Sixteen times a year we have to clamp a bearing's inner ring on the hub of a rover actuator, in very little height.

Take the ring's upper face as zero, up positive. The hub's M60 × 1 male thread begins at 0.5 and ends at 4, with a 0.7 chamfer on top. Two bearings are in use, both with a 60 bore: the inner ring's face is 65.6 across on one and 67 on the other. The outer ring and its shim stand still, and the shim's bore is 72. A fixed ring closes the space at 4.5.

The wheel bends the joint with up to 200 N m, so the clamp must hold the ring against that from either side. It must come off again for service, with the hub held by a spanner. Grease surrounds it, and it must not rust.

Only 4.5 mm of height and a 72 bore are free, so a nut with a separate lock washer has no room. This is a plain ring nut, 69 across and 4 high, which leaves 1.5 a side and 0.5 above. Threadlocker secures it.

It is turned and threaded on the end of a 303 stainless tube, slotted while that still gives a grip, then parted off and faced.

The underside tapers to a 65 face, so it presses on the inner ring of either bearing and never on the outer.

Four slots, 6 wide and 2 deep, take a spanner from above, as there is no room to grip the rim.

About 2.8 mm of thread engages. Bending of 200 N m acts like an axial pull of 4 × 200 / 0.0625 = 12.8 kN. With half the thread's cylinder in shear, 264 mm², that is 48 MPa.

CAD program (build123d, mm):

```python
"""Hub nut. The bearing ring's upper face, zero in the brief, lies at z = -9.5 here."""

import math
from build123d import *

EDGE = 0.5  # lead-in chamfer


class Round(float):
    """A corner radius in a turned profile, where a plain number is a chamfer."""


def corners(profile):
    """A closed profile's points with chamfers and radii worked in; an arc's end carries its signed radius."""
    out = []
    for before, here, after in zip(profile[-1:] + profile[:-1], profile, profile[1:] + profile[:1]):
        if len(here) == 2:
            out.append(here)
            continue
        p, size = Vector(*here[:2]), here[2]
        a, b = (Vector(*before[:2]) - p).normalized(), (Vector(*after[:2]) - p).normalized()
        rounded = isinstance(size, Round)
        back = size / math.tan(math.radians(a.get_angle(b)) / 2) if rounded else size
        start, end = tuple(p + a * back)[:2], tuple(p + b * back)[:2]
        out += [start, (*end, math.copysign(size, a.cross(b).Z)) if rounded else end]
    return out


def section(profile, plane=Plane.XZ):
    """The face inside a profile."""
    points = corners(profile)
    with BuildSketch(plane) as face:
        with BuildLine():
            for a, b in zip(points, points[1:] + points[:1]):
                RadiusArc(a[:2], b[:2], b[2]) if len(b) == 3 else Line(a[:2], b)
        make_face()
    return face.sketch


def top(z):
    return Plane.XY.offset(z)


BEARING_TOP, HUB_D, HUB_TOP = -9.5, 60, -5.5
NUT_D, NUT_FACE, NUT_SLOT_W, NUT_SLOT_D = 69, 66, 6, 65
LOCK_NUT = [(HUB_D / 2, HUB_TOP, EDGE), (NUT_D / 2, HUB_TOP, 0.3), (NUT_D / 2, BEARING_TOP + 1), (NUT_FACE / 2 - 0.5, BEARING_TOP), (HUB_D / 2, BEARING_TOP, EDGE)]

with BuildPart() as nut:
    revolve(section(LOCK_NUT), Axis.Z)
    with BuildSketch(top(HUB_TOP)):  # slots for the spanner
        with PolarLocations(NUT_SLOT_D / 2, 4):
            Rectangle(NUT_SLOT_W, NUT_SLOT_W, align=(Align.MIN, Align.CENTER))
    extrude(amount=BEARING_TOP - HUB_TOP, mode=Mode.SUBTRACT)

result = nut.part
```
